- It carries a mapping camera's pitch motor from the roll motor of a gimbal.
- Datum: a point on the roll axis. x runs forward along that axis, y left, z up.
- Roll motor: its turning face looks forward at x = −22, with two M3 threads at z = ±10 and a hollow shaft, through which the pitch motor's cable comes.
- Between x = −23 and 23 the arm passes a tunnel 37 mm across, centred on the roll axis, and turns in it by 30° each way.
- Pitch motor: 35 mm across and 18 mm long, with its axis along y at x = 54. Its length must be centred on the roll axis for balance. Two M3 threads in its left face lie 10 mm before and behind its axis.
- Load: 0.3 kg at x = 54, with jolts of 5 g from any side.
- Outdoors. 2 a year.

Balance fixes the side face: an 18 mm motor centred on the roll axis ends at y = 9, so the arm runs past it from y = 9 to 15. That makes an L with a disc of 28 mm at each end, one for each motor. I print it in PA12 powder, which needs no tool and takes load in every direction.

The bar is 6 thick and 16 high. Its farthest corner lies hypot(15, 8) = 17 mm from the roll axis, inside the tunnel's 18.5, so it clears at any roll angle.

A 5 g jolt sideways is the hard case: 0.3 x 49 N x 70 mm = 1030 N mm on a modulus of 96 mm³, or 11 MPa. Upward jolts give 4 MPa. PA12 bears about 45. A 4 mm radius fills the inner corner.

The rear disc has an 8 mm hole for the pitch motor's cable. The front one needs only its two screw holes.

The part in CadQuery (millimetres):

```python
"""Roll arm."""

import cadquery as cq

SERVO_L = 18
SERVO_PITCH = 20
ARM_T = 6
ARM_D = 28
ROLL_BACK = 40
PITCH_AHEAD = 54
PITCH_ASIDE = 9
CLEAR = {3: 3.4}

face, out = SERVO_L - ROLL_BACK, PITCH_ASIDE + ARM_T
screws = SERVO_PITCH / 2

arm = (
    cq.Workplane("XY")
    .polyline([(face, 0), (face, out), (PITCH_AHEAD, out), (PITCH_AHEAD, PITCH_ASIDE), (face + ARM_T, PITCH_ASIDE), (face + ARM_T, 0)])
    .close()
    .extrude(8, both=True)
    .edges(cq.selectors.NearestToPointSelector((face + ARM_T, PITCH_ASIDE, 0)))
    .fillet(4)
)

roll_face = cq.Workplane("YZ", origin=(face, 0, 0))
pitch_face = cq.Workplane("XZ", origin=(PITCH_AHEAD, out, 0))
arm = arm.union(roll_face.circle(ARM_D / 2).extrude(ARM_T))
arm = arm.union(pitch_face.circle(ARM_D / 2).extrude(ARM_T))

# Two screws and the cable way of a gimbal motor's face
arm = arm.cut(roll_face.pushPoints([(0, screws), (0, -screws)]).circle(CLEAR[3] / 2).extrude(ARM_T))
arm = arm.cut(roll_face.circle(8 / 2).extrude(ARM_T))
arm = arm.cut(pitch_face.pushPoints([(screws, 0), (-screws, 0)]).circle(CLEAR[3] / 2).extrude(ARM_T))

result = arm
```
